A hand pump's lever has a floating fulcrum: two equal strips tie the lever's rear pin to a lug on the base. Design the strip. Two per jack make 100,000 a year.

Datum: the axis of the lower pin, and the lug's middle plane.

- Lug: 6 mm thick, rising 7 mm above the pin. A strip runs on each side of it, in a slot that reaches 9 mm from the middle plane and 8.5 mm below the pin.
- Upper pin: 65 mm above the lower one, between lever cheeks only 6.5 mm apart. Both strips go in there.
- Both pins are 7 mm across and free to turn.
- Pull: 3.9 kN on the pair.
- The strips rock by 8.5° in all. At the end of the upstroke their front edges lean on the rim of a barrel, 14.5 mm ahead of the lower pin and 54.5 mm above it, at a lean of 6.7°.
- Rain and road dirt.

Two strips in a 6.5 mm gap allow 3 mm each, so this is a stamping: S355 sheet, pierced, cranked and parted in a progressive die. The same strip, turned round, serves the other side.

At the top the strips lie back to back. Lower down, each steps out by 3.2 mm to pass the lug with 0.2 mm to spare. The crank starts 12.5 mm above the lower pin, clear of the lug's top, and slopes at 16°. Its bends have a 6 mm inner radius, twice the thickness.

The strip is 16 mm wide with round ends. Its lower end thus clears the slot's floor by 0.5 mm, and its front edge meets the barrel at the wanted lean.

Each strip pulls 1.95 kN. Beside the 7.2 mm holes that is 74 MPa. The crank governs: at its upper bend the strip lies about 2 mm off the line of pull, which gives some 165 MPa of bending plus 41 MPa of tension, against a yield of 355 MPa.

CAD program (FreeCAD, mm):

```python
"""Link. One of two strips that lie back to back on x = 0."""

import math
import FreeCAD as App
import Part
from FreeCAD import Vector

LUG_W = 6
LINK_L, LINK_W, LINK_T, LINK_BEND_R, CRANK_AT, CRANK_ANGLE = 65, 16, 3, 6, 12.5, 16
CRANK = LUG_W / 2 + 0.2
PIN_HOLE = 7.2


def tan(degrees):
    return math.tan(math.radians(degrees))


knee, skew = CRANK_AT + CRANK / tan(CRANK_ANGLE), LINK_T / 2
miter = skew * tan(CRANK_ANGLE / 2)

# Corners of the two bends, on either face of the strip
low_in, low_out = (CRANK, CRANK_AT - miter), (CRANK + LINK_T, CRANK_AT + miter)
high_in, high_out = (LINK_T, knee + miter), (0, knee - miter)


def bend_edges(shape, *corners):
    points = [Vector(x, 0, z) for x, z in corners]
    return [
        edge for edge in shape.Edges
        if any(edge.CenterOfMass.distanceToPoint(point) < 1e-3 for point in points)
    ]


profile = [
    (CRANK, -LINK_W),
    (CRANK + LINK_T, -LINK_W),
    low_out,
    high_in,
    (LINK_T, LINK_L + LINK_W),
    (0, LINK_L + LINK_W),
    high_out,
    low_in,
]
wire = Part.makePolygon([Vector(x, -LINK_W, z) for x, z in profile + profile[:1]])
strip = Part.Face(wire).extrude(Vector(0, 2 * LINK_W, 0))
strip = strip.makeFillet(LINK_BEND_R, bend_edges(strip, low_in, high_in))
strip = strip.makeFillet(LINK_BEND_R + LINK_T, bend_edges(strip, low_out, high_out))

end_r = LINK_W / 2
low_left, low_right = Vector(-LINK_W, -end_r, 0), Vector(-LINK_W, end_r, 0)
high_left, high_right = Vector(-LINK_W, -end_r, LINK_L), Vector(-LINK_W, end_r, LINK_L)
slot = Part.Wire([
    Part.LineSegment(low_right, high_right).toShape(),
    Part.Arc(high_right, Vector(-LINK_W, 0, LINK_L + end_r), high_left).toShape(),
    Part.LineSegment(high_left, low_left).toShape(),
    Part.Arc(low_left, Vector(-LINK_W, 0, -end_r), low_right).toShape(),
])
outline = Part.Face(slot).extrude(Vector(2 * LINK_W, 0, 0))
for z in (0, LINK_L):
    outline = outline.cut(
        Part.makeCylinder(PIN_HOLE / 2, 2 * LINK_W, Vector(-LINK_W, 0, z), Vector(1, 0, 0))
    )

result = strip.common(outline)
Part.show(result)
```
